- A cleaning robot follows walls with an infrared distance sensor behind each side of its bumper. This part closes the opening in front of that sensor and lets the beam through.
- Datum: the robot's vertical axis and the floor.
- Bumper: outer radius about 164.6 at this height, wall 2 mm. Opening 16.2 wide, 34.2 high with round ends, centred 50.5 up, with a 0.7 bevel outside.
- Sensor: two 4 mm lenses, 8 above and 8 below the opening's centre, with their faces at radius 156.3. When the bumper is struck, the window comes 0.8 closer to them.
- Indoor dust, wiping, and scuffs from furniture.
- It should look like a dark recess and hide the sensor.
- 120,000 a year.

The beam needs a clear way and the eye a dark one, so I choose polycarbonate in a dark grade that passes infrared. It also stands knocks.

The window is a cup, injection moulded in one piece. Its 15.8 × 33.8 mm outline enters the opening, and its front edge ends at the foot of the bevel, so furniture meets the bumper first. The cup is about 4 mm deep, which keeps the optical face away from scuffs. That face is 1.2 mm thick and ends at radius 158.8. With the bumper pushed in, 1.7 mm remains to the lenses.

A flange about 1.2 mm thick stands out 2.3 mm all round and follows the bumper's curve, so it can be bonded to the inside of the wall. The cup's inside has 1° of draft. The gate sits on the back, out of sight.

CAD program (FreeCAD, mm):

```python
"""Side window."""

import math

import FreeCAD as App
import Part
from FreeCAD import Vector

WALL, DRAFT = 2, 0.6  # mouldings
RADIUS = 165
SHOULDER = 76.5
SKIRT_FOOT = 21
SIDE_WINDOW = (16, 34, 7.9, 50.5, 5)
WINDOW_BEVEL = 0.7


def prism(size, grow, start, end, draft=DRAFT):
    """The window outline along y, full size at start and leaning in by draft toward end."""
    outline = window_outline(size, grow, start)
    if not draft:
        return Part.Face(outline).extrude(Vector(0, end - start, 0))
    lean = abs(end - start) * math.tan(math.radians(draft))
    return Part.makeLoft([outline, window_outline(size, grow - lean, end)], True, True)


def skin(inset=0):
    """The robot's round side, which leans in toward the top."""
    return Part.makeCone(RADIUS - inset, RADIUS - 0.7 - inset, SHOULDER - SKIRT_FOOT, Vector(0, 0, SKIRT_FOOT))


def window_outline(size, grow=0, y=0):
    w, h, r, z, _ = size
    r += grow
    x1, z1 = w / 2 + grow, z + h / 2 + grow
    x0, z0 = -x1, z - h / 2 - grow
    m = r * (1 - math.sqrt(0.5))  # from the sides to the middle of a corner arc

    def line(a, b):
        return Part.LineSegment(Vector(a[0], y, a[1]), Vector(b[0], y, b[1])).toShape()

    def arc(a, b, c):
        return Part.Arc(Vector(a[0], y, a[1]), Vector(b[0], y, b[1]), Vector(c[0], y, c[1])).toShape()

    return Part.Wire([
        line((x0 + r, z0), (x1 - r, z0)),
        arc((x1 - r, z0), (x1 - m, z0 + m), (x1, z0 + r)),
        line((x1, z0 + r), (x1, z1 - r)),
        arc((x1, z1 - r), (x1 - m, z1 - m), (x1 - r, z1)),
        line((x1 - r, z1), (x0 + r, z1)),
        arc((x0 + r, z1), (x0 + m, z1 - m), (x0, z1 - r)),
        line((x0, z1 - r), (x0, z0 + r)),
        arc((x0, z0 + r), (x0 + m, z0 + m), (x0 + r, z0)),
    ])


size = SIDE_WINDOW

depth = size[4]
p = prism(size, -0.1, -RADIUS - 1, -RADIUS + depth + 1.2)
p = p.common(skin(WINDOW_BEVEL))
flange = prism(size, 2.2, -RADIUS, -RADIUS + 10, 0).common(skin(WALL + 0.02)).cut(skin(WALL + 1.2))
p = p.fuse(flange).removeSplitter()
p = p.cut(prism(size, -1.2, -RADIUS - 1, -RADIUS + depth, 1))

result = p
Part.show(result)
```
